This shaft joins a robot's drive rod to a fork, once at the crank and once at the upper arm's tail. The rod lies between the fork's two ears. All positions count along the shaft from the rod's middle.
- Left ear: bore 60, from -92 to -45.4.
- Right ear: bore 50, from 45 to 82; then a recess 69 across, out to 92, for a cap 10 thick with an M12 countersunk screw.
- Between the ears: a roller bearing 50 x 80 x 40 in the middle, and a spacer with a bore of 50.2 from each side of it to 45.
- The bearing must be clamped against the right ear only, so that the fork isn't bent.
- An M10 set screw stands radially in the right ear at 63, as a second safeguard.
- Load: 28 kN in normal work, 73 kN at the drive's peak.
- It must come out again after years in dust. 1,000 a year.

Clamping against one ear only means that the other ear has to let the shaft slide. So the left end is a head of 59.98, which slides in its bore. Its shoulder at -45 pushes spacer, bearing and spacer against the right ear when the cap's screw pulls. The shaft ends at 81, one short of the recess's floor, so the cap bears on the ear and really draws.

With supports at the ears' middles, 132 apart, and the load spread over 40 mm, the peak bends it with 73,000 x (132/4 - 40/8) = 2.0 kN m. On 50 mm that is about 170 MPa, comfortable for 42CrMo4. Zinc plating keeps rust out of the sliding fits.

A groove of 45, 11 wide, takes the set screw's tip, so the shaft stays in even if the cap's screw works loose. It lies in the right ear, away from the greatest bending. An M20 thread in the head takes a puller. The whole piece is turned on a centre.

The part in CadQuery (millimetres):

```python
"""Rod shaft."""

import cadquery as cq

LEAD_IN = 0.8
PITCH = {3: 0.5, 4: 0.7, 5: 0.8, 6: 1, 8: 1.25, 10: 1.5, 12: 1.75, 16: 2, 20: 2.5, 24: 3}
SLIDE, LOCATE = 0.01, 0.02  # off the diameter on which the bearing's ring slides, and off that of the head, which slides in the left ear


def turned(*profile):
    """A body of revolution about z through (r, z)."""
    return cq.Workplane("XZ").polyline(profile).close().revolve(360, (0, 0, 0), (0, 1, 0))


def tapped(d, depth):
    """The room that a tapped hole takes, down from the origin."""
    pitch = PITCH[d]
    core, floor = (d - pitch) / 2, -depth - 3 * pitch
    return turned((0, floor - 0.36 * core), (core, floor), (core, -depth), (d / 2, -depth), (d / 2, 1), (0, 1))


FORK_IN = 45
FORK_OUT = 92
ROD_SHAFT_D = 50
ROD_HEAD_D = 60
SHAFT_CAP_T = 10
LOCK_Y, LOCK_GROOVE_D = 63, 45  # the lock screw stands in a groove of the shaft

ROD_SHAFT_END = FORK_OUT - SHAFT_CAP_T - 1

head_r = (ROD_HEAD_D - LOCATE) / 2
shaft_r = (ROD_SHAFT_D - SLIDE) / 2
groove_r = LOCK_GROOVE_D / 2
groove_z0, groove_z1 = LOCK_Y - 5.5, LOCK_Y + 5.5

# a lead-in on each corner that stands out
shaft = turned(
    (0, -FORK_OUT),
    (head_r - LEAD_IN, -FORK_OUT),
    (head_r, -FORK_OUT + LEAD_IN),
    (head_r, -FORK_IN - LEAD_IN),
    (head_r - LEAD_IN, -FORK_IN),
    (shaft_r, -FORK_IN),
    (shaft_r, groove_z0 - LEAD_IN),
    (shaft_r - LEAD_IN, groove_z0),
    (groove_r, groove_z0),
    (groove_r, groove_z1),
    (shaft_r - LEAD_IN, groove_z1),
    (shaft_r, groove_z1 + LEAD_IN),
    (shaft_r, ROD_SHAFT_END - LEAD_IN),
    (shaft_r - LEAD_IN, ROD_SHAFT_END),
    (0, ROD_SHAFT_END),
)

# for a puller, and for the cap's screw
puller_hole = tapped(20, 25).rotate((0, 0, 0), (1, 0, 0), 180).translate((0, 0, -FORK_OUT))
cap_hole = tapped(12, 25).translate((0, 0, ROD_SHAFT_END))

result = shaft.cut(puller_hole).cut(cap_hole)
```
